Turning the knob of a vacuum gate valve clockwise must drive a bronze nut 50 mm inward, in at most 30 turns, through a spindle that does not rise and holds its setting. From the inner face of the 6804 bearing (20 mm bore, 7 mm wide), the nut, 14.5 mm long with a Tr10 x 2 left-hand thread, has its outer face at 5 mm inward when open and its inner end at 69.5 mm when shut, where an M5 screw reaching 8 mm in holds a stop; outward, a DIN 471 retaining ring follows the bearing, and the knob's 12 mm bore spans 10 to 23 mm with a 4 x 4 x 10 mm key and, at 90° to it, an M4 set screw. The nut needs 500 N, a 3 N m twist at either end must do no damage, and the greased spindle works in room air, baked at 150 °C; 400 a year.

Thread, open stop, bearing seat and knob seat share one axis, so the spindle is turned in one piece. It stays outside the vacuum, so it can be 303, which cuts more freely than 304L.

- **Thread:** the 2 mm lead gives 50 / 2 = 25 turns. Its angle is 4°, below the 6° friction angle of greased bronze on steel, so the load cannot turn it back.
- **Collar:** 22 mm across and 5 mm thick. One face seats the bearing; the other stops the nut when open, so that force stays within spindle and nut.
- **Relief:** 7.4 mm across, where the thread runs out. A 3 N m twist against the collar gives 3 N m / (4.5 mm x tan 10°) = 3.8 kN, or 88 MPa over its 43 mm².
- **Ends:** the M5 hole has 9.5 mm of thread for the stop's screw. The knob seat has a keyway for torque and a flat for the set screw.

CAD program (CadQuery, mm):

```python
"""Spindle. Turns without rising. Its collar meets the drive nut when open.

z runs outward from the end that holds the stop; the bearing's inner face is at z = 69.5.
"""

import cadquery as cq

PITCH = {3: 0.5, 4: 0.7, 5: 0.8, 6: 1}  # ISO metric coarse
STROKE = 50
OPENED = 16  # the nut's way out from shut when the middle of NUT_T, without the boss, is at PIN_Y
PIN_Y = 209
SLIP = 0.05
BEARING_PLAY = 0.01
SCREW_D = 10
SCREW_ROOT = 7.4
SCREW_RELIEF = 4
SPINDLE_COLLAR, KNOB_SEAT, SPINDLE_FLAT, SPINDLE_FLAT_L = 22, 12, 5.3, 8
NUT_T = 10
NUT_BOSS = 4.5
STOP_SCREW = 5
STOP_TAP_DEPTH = 9.5
BEARING_ID = 20
BEARING_W = 7
BEARING_Y = 253
CIRCLIP_SLOT = 1.3
SHAFT_GROOVE = 19
KEY_W = 4
KEY_L = 10
KEY_SUNK = 2.5
KNOB_Y = 254
KNOB_H = 22
SKIRT_DEPTH = 9
NUT_Y = PIN_Y - NUT_T / 2
SPINDLE_Y, SCREW_L = NUT_Y - NUT_BOSS - OPENED, NUT_BOSS + NUT_T + STROKE
SPINDLE_L, COLLAR_T = KNOB_Y + KNOB_H - SPINDLE_Y, BEARING_Y - SPINDLE_Y - SCREW_L
JOURNAL_L, KNOB_HUB = KNOB_Y + SKIRT_DEPTH - BEARING_Y, KNOB_H - SKIRT_DEPTH
KEY_FLOOR = KNOB_SEAT / 2 - KEY_SUNK
KEY_Z = SPINDLE_L - KNOB_HUB / 2


def tapped(size, depth):
    """A blind tapped hole down from z = 0, drilled three pitches deeper than its thread."""
    run_out = 3 * PITCH[size]
    return (
        cq.Workplane("XY")
        .circle(size / 2)
        .extrude(-depth)
        .faces("<Z")
        .workplane()
        .circle((size - PITCH[size]) / 2)
        .extrude(run_out)
    )


spindle = (
    cq.Workplane("XY")
    .circle(SCREW_D / 2)
    .extrude(SCREW_L - SCREW_RELIEF)
    .faces(">Z")
    .workplane()
    .circle(SCREW_ROOT / 2)
    .extrude(SCREW_RELIEF)
    .faces(">Z")
    .workplane()
    .circle(SPINDLE_COLLAR / 2)
    .extrude(COLLAR_T)
    .faces(">Z")
    .workplane()
    .circle((BEARING_ID - BEARING_PLAY) / 2)
    .extrude(JOURNAL_L)
    .faces(">Z")
    .workplane()
    .circle((KNOB_SEAT - SLIP) / 2)
    .extrude(KNOB_HUB)
)

circlip_groove = (
    cq.Workplane("XY", origin=(0, 0, SCREW_L + COLLAR_T + BEARING_W))
    .circle(SPINDLE_COLLAR / 2)
    .circle(SHAFT_GROOVE / 2)
    .extrude(CIRCLIP_SLOT)
)
stop_hole = tapped(STOP_SCREW, STOP_TAP_DEPTH).rotate((0, 0, 0), (1, 0, 0), 180)
flat = (
    cq.Workplane("XY")
    .box(KNOB_SEAT, KNOB_SEAT, SPINDLE_FLAT_L, centered=(True, False, True))
    .translate((0, SPINDLE_FLAT, KEY_Z))
)
keyway = (
    cq.Workplane("YZ", origin=(KEY_FLOOR, 0, KEY_Z))
    .slot2D(KEY_L, KEY_W, 90)
    .extrude(KEY_W)
)

result = spindle.cut(circlip_groove).cut(stop_hole).cut(flat).cut(keyway)
```
